The upper bearing of a servo's output shaft sits in a plastic cover, directly under the shaft seal. The servo is made 100,000 times a year, with one such bearing each.

Datum: the bearing's lower face, on the shaft axis.

- Shaft: hardened steel, Ø5.97 mm, with a 0.2 mm root radius where it meets the gear 0.04 mm below the datum.
- Seat: Ø7.36 mm, ending in a 118° drill cone that narrows to the Ø6.9 mm seal gland.
- The gland floor is 2 mm above the datum; the bearing completes it.
- Radial load: 230 N at stall. The lower face also takes upward thrust from the gear.
- Motion: back and forth over 120°, at up to about 140 rpm, greased.
- It must stay put without added fasteners.

With 0.7 mm between shaft and seat, a plain bush is the part that fits. Phosphor bronze runs well on hardened steel at low speed with grease, and the simple round shape is turned from bar and reamed.

The bore is 6 mm, giving 0.03 mm of play. A 0.3 mm lead-in at the lower face clears the shaft's 0.2 mm root radius. That leaves 1.7 mm of bearing length: 230 N / (6 × 1.7) = 23 MPa.

The outside is 7.4 mm, a 0.04 mm press in the plastic seat. Its back is coned by 0.25 mm per side to match the drill's cone, so it presses home to a definite stop. The flat left inside that cone is the floor of the seal gland.

CAD program (FreeCAD, mm):

```python
"""Output bush."""

from math import radians, tan

import FreeCAD as App
import Part
from FreeCAD import Vector

DRILL_SLOPE = tan(radians(31))
UPPER_BUSH = (6, 7.4, 2)
UPPER_LEAD_IN = 0.3
SHAFT_GLAND_D = 6.9
UPPER_SHOULDER = (UPPER_BUSH[1] - SHAFT_GLAND_D) / 2
size = UPPER_BUSH
lead_in = UPPER_LEAD_IN
shoulder = UPPER_SHOULDER

bore_r, outer_r, length = size[0] / 2, size[1] / 2, size[2]
profile = Part.makePolygon([
    Vector(bore_r + lead_in, 0, 0),
    Vector(outer_r, 0, 0),
    Vector(outer_r, 0, length - shoulder * DRILL_SLOPE),
    Vector(outer_r - shoulder, 0, length),
    Vector(bore_r, 0, length),
    Vector(bore_r, 0, lead_in),
    Vector(bore_r + lead_in, 0, 0),
])

result = Part.Face(profile).revolve(Vector(0, 0, 0), Vector(0, 0, 1), 360)
Part.show(result)
```
